Design the live rod that joins three ionizer bars to one high-voltage lead, at 4 kV AC and no more than 2.5 mA. Three steel feed pins, 2 mm across, stand in a row at -135, 0 and 135 mm from the rod's middle; they enter from below, end 1 mm above its axis, and must make firm contact and keep the rod in place. It slides into an insulating sleeve with a bore of 4.2 mm, an outside of 10 mm and ends at ±148 mm, the lead, a 0.5 mm² stranded wire, is soldered to one end, and bare metal must keep 10 mm of surface path to earth; we build 1,500 a year, for air at 0 to 40 °C.

At 2.5 mA the current doesn't set the section; the pins and the sleeve do. I use 4 mm round brass, sawn to length. It slides in the 4.2 mm bore, takes solder readily and drills cleanly.

Each pin hole is reamed to 1.98 mm, so a 2 mm pin is pressed in with 0.02 mm of interference. That makes the contact and holds the rod without a screw or clip, which the bore has no room for. The pin is gripped over 2 + 1 = 3 mm, and about 1 mm of brass remains on each side of the hole. The holes run right through, so the reamer can pass out at the far side.

The rod is 280 mm long. Its ends lie 8 mm inside the sleeve, and with the sleeve's 2.9 mm end face the surface path is already 10.9 mm at the outside. Beyond each outer pin hole there are still 4 mm of rod for the soldered lead. A flat end would give the wire no seat: the bore leaves only 0.1 mm beside the rod, so the wire can't lie along it, and a butt joint on the end face is too weak for a live lead. So each end has a hole along its axis, 1.3 mm across and 3 mm deep, for the wire of about 1 mm to be soldered into. That leaves 1 mm of brass between the wire's hole and the pin's. Both ends are alike, so it can't be put in the wrong way round.

The part in OpenSCAD (millimetres):

```openscad
// Link conductor.

$fn = 96;

BAR_PITCH = 135;
LINK_L = 296;
CONDUCTOR_D = 4;
SET_BACK = 8;
PIN_D = 2;
PIN_TIGHT = 0.02;
WIRE_HOLE = 1.3;  // the lead is soldered into it
WIRE_DEPTH = 3;
BAR_Y = [-BAR_PITCH, 0, BAR_PITCH];
d = CONDUCTOR_D;
length = LINK_L - 2 * SET_BACK;
hole = PIN_D - PIN_TIGHT;

difference() {
    rotate([90, 0, 90])
        cylinder(d = d, h = length, center = true);
    for (x = BAR_Y)
        translate([x, 0, 0])
            cylinder(d = hole, h = 2 * d, center = true);
    for (side = [-1, 1])
        translate([side * length / 2, 0, 0])
            rotate([90, 0, 90])
                cylinder(d = WIRE_HOLE, h = 2 * WIRE_DEPTH, center = true);
}
```
